Behind an opening low in a robot's back sit the main switch, the charging socket, a charge lamp and an air sensor. Design the piece that holds them.

Positions are in mm: x across, y backward, z up from the floor.

- Opening in the outer shell: 66 x 24, centred on x = 0, z = 79. Seen from straight behind, nothing inside the robot may show past the panel.
- The controls' flanges seat at y = 136, centred at z = 80: switch at x = 20 (snaps into 19.2 x 12.9), lamp at x = 3 (6.5 hole, its catch grips a 2 mm panel), socket at x = -9.5 (M8 thread with nut).
- Air sensor on the inside: M2 screw at x = -24, z = 90. Its chip, 12 mm lower, needs outside air.
- Support: four bosses for 2.9 mm screws, tops at z = 64, at x = ±32, y = 95 and 109, driven from above.
- Plugging in pushes with up to 40 N.
- 2,000 a year, indoors.

The lamp's catch sets the thickness at 2 mm, and everything else is holes in two flat faces at a right angle. That is a laser-cut sheet with one bend, and it needs no tool of its own. Galvanised steel is cheap and needs no paint in a dry room.

The foot lies on the four bosses with 3.4 mm holes. The face turns up at y = 136 and ends at z = 96. At 72 mm wide it overlaps the opening by 3 mm on each side, so no edge shows from straight behind.

A 40 N push at the socket acts 15 mm above the foot. That is 600 N mm on a section of 72 x 2²/6 = 48 mm³, or 13 MPa, so the face needs no ribs.

The socket has an 8.2 mm hole. The sensor's screw goes into a thread tapped in the sheet, which saves a nut, and a 5 mm hole in front of the chip lets the air in.

CAD program (CadQuery, mm):

```python
"""Rear panel."""

import cadquery as cq

M2, M2_5, M3, M4 = 2, 2.5, 3, 4
CLEAR = {M2: 2.3, M2_5: 2.8, M3: 3.4, M4: 4.5}
REAR_WINDOW = (66, 24)
PANEL_Y, PANEL_Z, PANEL_SCREWS = 136, 64, [(s * 32, y) for y in (95, 109) for s in (1, -1)]  # back of the face, underside of the foot, and x, y of the screws in the four bosses
SHEET, BEND_R = 2, 2
FOLD = SHEET + BEND_R

SWITCH_X, LAMP_X, JACK_X, CLIMATE_X, CLIMATE_Z, PANEL_ROW_Z = 20, 3, -9.5, -24, 90, 80
LAMP_HOLE = 6.5

width = REAR_WINDOW[0] + 6
front = PANEL_SCREWS[0][1] - 5
top = PANEL_Z + FOLD + REAR_WINDOW[1] + 4

# The bent sheet, drawn from the side
panel = (
    cq.Workplane("YZ")
    .moveTo(front, PANEL_Z)
    .lineTo(PANEL_Y - FOLD, PANEL_Z)
    .tangentArcPoint((FOLD, FOLD))
    .lineTo(PANEL_Y, top)
    .lineTo(PANEL_Y - SHEET, top)
    .lineTo(PANEL_Y - SHEET, PANEL_Z + FOLD)
    .tangentArcPoint((-BEND_R, -BEND_R))
    .lineTo(front, PANEL_Z + SHEET)
    .close()
    .extrude(width / 2, both=True)
    .edges("|Z and <Y").fillet(3)
    .edges("|Y and >Z").fillet(3)
)

# Screw holes in the foot
panel = (
    panel.copyWorkplane(cq.Workplane("XY", origin=(0, 0, PANEL_Z)))
    .pushPoints(PANEL_SCREWS)
    .circle(CLEAR[M3] / 2)
    .cutBlind(SHEET)
)

# Jack, lamp, climate sensor's screw and vent in the face
for d, place in [
    (8.2, (JACK_X, PANEL_ROW_Z)),
    (LAMP_HOLE, (LAMP_X, PANEL_ROW_Z)),
    (M2, (CLIMATE_X, CLIMATE_Z)),
    (5, (CLIMATE_X, CLIMATE_Z - 12)),
]:
    panel = (
        panel.copyWorkplane(cq.Workplane("XZ", origin=(0, PANEL_Y, 0)))
        .pushPoints([place])
        .circle(d / 2)
        .cutBlind(SHEET)
    )

# Switch window
switch = (
    cq.Workplane("XY")
    .box(19.2, 3 * SHEET, 12.9)
    .edges("|Y").fillet(0.5)
    .translate((SWITCH_X, PANEL_Y - SHEET / 2, PANEL_ROW_Z))
)

result = panel.cut(switch)
```
